Twelve small rollers have to be kept in order between a gripper jaw and its housing wall. They are 1.5 mm in diameter and 1.4 mm long, in two rows of six, 4 mm apart. Each roller's axis leans 45° to the wall, and neighbours lean opposite ways, both along a row and between rows.

The faces of jaw and wall are 0.8 mm apart. From the lower row there is 1.95 mm down to the channel's floor; from the upper row 2.45 mm up to the jaw's flange. Plates on the jaw's ends, 16.9 mm apart, close the space lengthwise. The jaw moves 2 mm, so the part moves 1 mm, or ±0.5 mm against the jaw.

It carries no working load, but the fitter must be able to handle it on edge, greased, with all its rollers in. There are two in each gripper, 4,000 a year. A mould may not have slides.

Twelve slanted pockets in a sheet this thin would be slow to machine. Moulded in PA6 they need no further work, and the material is springy enough for rollers to be clipped in.

The cage is 14 x 7.95 mm and 0.6 mm thick, which leaves 0.1 mm to each face. Its length leaves at least 0.9 mm before an end plate at either end of travel, so it can creep a little without being pushed.

Rollers stand at 2.25 mm pitch. Each nest is a slanted hole with 0.1 mm of play that wraps the roller's sides. A slot across the hole leaves a lip over each end of the roller. Together they hold it at its 45°, even when the cage is carried on edge, and the shape opens straight, without slides.

The part in FreeCAD (millimetres):

```python
"""Side cage."""

import FreeCAD as App
import Part
from FreeCAD import Vector

ROLLER_D = 1.5
ROLLER_L = 1.4
TRACK_PITCH = 4
ROLLERS, ROLLER_PITCH, ROLLER_TILT = 6, 2.25, 45  # in a row
ROLLER_XS = [(k - (ROLLERS - 1) / 2) * ROLLER_PITCH for k in range(ROLLERS)]
NEST_PLAY, NEST_LIP_W = 0.1, 0.5  # each roller is clipped into a slanted nest, with a lip over each of its ends
CAGE_L, CAGE_T, CAGE_R = 14, 0.6, 0.4
CAGE_BELOW = 1.8
SIDE_CAGE_ABOVE = 2.15


def nest(k, row, tilt=ROLLER_TILT):
    """A roller's place in its cage: x, height above the lower row, and its tilt, which is across its neighbours'."""
    return ROLLER_XS[k], row * TRACK_PITCH, tilt if (k + row) % 2 else -tilt


SIDE_NESTS = [nest(k, row) for row in (0, 1) for k in range(ROLLERS)]


def nest_places(nests):
    return [App.Placement(Vector(x, z, 0), App.Rotation(Vector(1, 0, 0), tilt - 90)) for x, z, tilt in nests]


def centred_box(length, width, height):
    return Part.makeBox(length, width, height, Vector(-length / 2, -width / 2, -height / 2))


def roller_nest():
    """Cutter for a nest: a hole along the roller's axis wraps its sides, and a slot across it leaves the lips, so that the mould needs no slides."""
    through = 2 * ROLLER_D
    cutter = Part.makeCylinder((ROLLER_D + NEST_PLAY) / 2, through, Vector(0, 0, -through / 2))
    cutter.rotate(Vector(0, 0, 0), Vector(0, 0, 1), 90)  # keeps the seam out of the hole's sides
    cutter = cutter.cut(centred_box(NEST_LIP_W, through, through))
    return cutter.fuse(centred_box(NEST_LIP_W, through, ROLLER_L + NEST_PLAY))


cage = Part.makeBox(
    CAGE_L,
    CAGE_BELOW + TRACK_PITCH + SIDE_CAGE_ABOVE,
    CAGE_T,
    Vector(-CAGE_L / 2, -CAGE_BELOW, -CAGE_T / 2),
)
cage = cage.makeFillet(CAGE_R, [e for e in cage.Edges if abs(e.BoundBox.ZLength - CAGE_T) < 0.01])
cutter = roller_nest()
cage = cage.cut([cutter.transformed(place.toMatrix()) for place in nest_places(SIDE_NESTS)])

result = cage
Part.show(result)
```
